For a robot's electrical cabinet we need a hinged door leaf that lies flush in the side panel.

Measured from the middle of the opening:
1. The opening is 294 wide and 633 high, in a painted panel 1.5 mm thick.
2. The hinge axis is upright, 138 to one side and 5 mm behind the panel's inner face. The door swings 108 degrees outward.
3. A snap-in key latch sits 120 to the other side, at mid-height. Its body is 18.6 by 56.6 mm with square corners, its face 23 by 61.
4. Two angle ribs, 560 long, are fixed behind the leaf and stiffen it.
5. It keeps people off live parts; the only load is a hand's push or pull.
6. An M5 stud for the earth wire is welded to the leaf's inner face, 70 to the hinge's side and 223.5 below the middle.

Yearly need: 120.

The leaf is a flat blank of 1.5 mm DC01 sheet, laser-cut and powder-coated. The same thickness as the panel makes it flush on both faces, and the ribs supply the stiffness, so the edges need no folds. The earth stud is welded on before the coat and masked, so that the wire's terminal meets bare metal.

It measures 290 by 629 mm, which leaves a 2 mm gap all round. The gap matters most at the hinge. There the leaf runs 7 mm past the axis, and its outer corner swings on a radius of √(7² + 6.5²) = 9.6 mm. The panel's inner corner lies √(9² + 5²) = 10.3 mm from the axis, so the leaf passes it with 0.7 mm to spare before paint.

The latch goes through a 19 by 57 mm cut-out, 0.2 mm clear on each side of its body, and its face covers the edge by 2 mm. The leaf's corners are rounded by 1 mm.

The cut-out's corners are rounded by only 0.3 mm, which a laser cuts with ease. With the same 1 mm radius as the leaf's, the body's square corners would foul the sheet there by 0.8 × √2 − 1 = 0.13 mm, and the latch wouldn't go in. With 0.3 mm they clear it by 0.3 − 0.1 × √2 = 0.16 mm before paint.

CAD program (OpenSCAD, mm):

```openscad
// Door leaf, seen from outside: x runs from the opening's middle toward the hinge, y up from the ground (the opening's middle is at y = 653.5), z outward from the inner face.

$fn = 96;

sheet = 1.5;
door_y = 147;
door_low = 337;
door_high = 970;
door_gap = 2;
latch_y = -120;
latch_z = 653;
latch = [23, 61];
door_z = (door_low + door_high) / 2;

eps = 0.01;

module rounded_rectangle(size, r) {
    offset(r = r)
        square([size[0] - 2 * r, size[1] - 2 * r], center = true);
}

difference() {
    translate([0, door_z, 0])
        linear_extrude(height = sheet)
            rounded_rectangle([2 * (door_y - door_gap), door_high - door_low - 2 * door_gap], 1);

    // the latch's body has square corners
    translate([latch_y, latch_z, -eps])
        linear_extrude(height = sheet + 2 * eps)
            rounded_rectangle([latch[0] - 4, latch[1] - 4], 0.3);
}
```
